A gearmotor hangs through a hole in an aluminium carriage and turns a large ring gear above it; this part joins the gearbox to the carriage and lets the gear play be set. The gearbox comes from below with a 40 mm spigot, 3 mm high, and four M5 threads on a 52 mm circle, turned 15° from the line of the carriage's holes. Those are four 7.5 mm holes, 84 mm apart along the ring's tangent and 40 mm apart toward its centre, reached only from below. The pinion starts 9 mm above the carriage's top, where the gearbox's face also lies. It carries up to 43 N m and pushes sideways with 1.5 kN. 150 a year.

With only 9 mm under the pinion, the joint has to be flat on top. I use an 8 mm S235 plate, 100 × 70 mm, laser cut and then bored, drilled and tapped. It leaves 1 mm under the pinion.

The 40 mm bore centres the gearbox. Four countersunk M5 screws hold it from above with their heads flush, and their circle is turned 15° to meet the gearbox's threads.

The carriage's screws can only come from below, so the plate itself is tapped M6 at the four corners. An M6 screw has 0.75 mm of play each way in a 7.5 mm hole, so the fitter slides the plate toward the ring until the gear play is right, then tightens. Four M6 screws at about 9 kN each hold 4 × 9 × 0.15 = 5.4 kN by friction, well above the pinion's push.

The model, in build123d:

```python
"""Turn drive plate."""

import math
from build123d import *

GEAR_SPIGOT = 40
GEAR_PCD = 52
MOUNT = (100, 70, 8)
MOUNT_BOLTS = (84, 40)
TURN_ANGLE = 300
CLEAR = {3: 3.4, 4: 4.5, 5: 5.5, 6: 6.6, 8: 9, 10: 11}
SUNK_HEAD = {4: (8.96, 2.48, 2.5), 5: (11.2, 3.1, 3), 8: (17.92, 4.96, 5)}
HIGH = (Align.CENTER, Align.CENTER, Align.MAX)
CUT = Mode.SUBTRACT


def polar(r, angle):
    return r * math.cos(math.radians(angle)), r * math.sin(math.radians(angle))


def circle_of(d, count, start=0):
    return [polar(d / 2, start + 360 * k / count) for k in range(count)]


def corners(w, h):
    return [(s * w / 2, t * h / 2) for s in (1, -1) for t in (1, -1)]


def drilled(d, depth, *places):
    """Holes down the -z of each place."""
    with Locations(*[p * Pos(0, 0, 1) for p in places]):
        Cylinder(d / 2, depth + 1, align=HIGH, mode=CUT)


def sunk(d, depth, *places):
    """Clearance holes with a 90 degree countersink for ISO 10642."""
    drilled(CLEAR[d], depth, *places)
    head = SUNK_HEAD[d][0] / 2
    with Locations(*[p * Pos(0, 0, 1) for p in places]):
        Cone(1, head + 1, head, align=HIGH, mode=CUT)


def round_holes(d, points):
    with Locations(*points):
        Circle(d / 2, mode=CUT)


clocked = -TURN_ANGLE

with BuildPart() as plate:
    with BuildSketch():
        RectangleRounded(*MOUNT[:2], 8)
        round_holes(GEAR_SPIGOT, [(0, 0)])
        round_holes(6, corners(*MOUNT_BOLTS))
    extrude(amount=MOUNT[2])
    sunk(5, MOUNT[2], *[Pos(*p, MOUNT[2]) for p in circle_of(GEAR_PCD, 4, 45 + clocked)])

result = plate.part
```
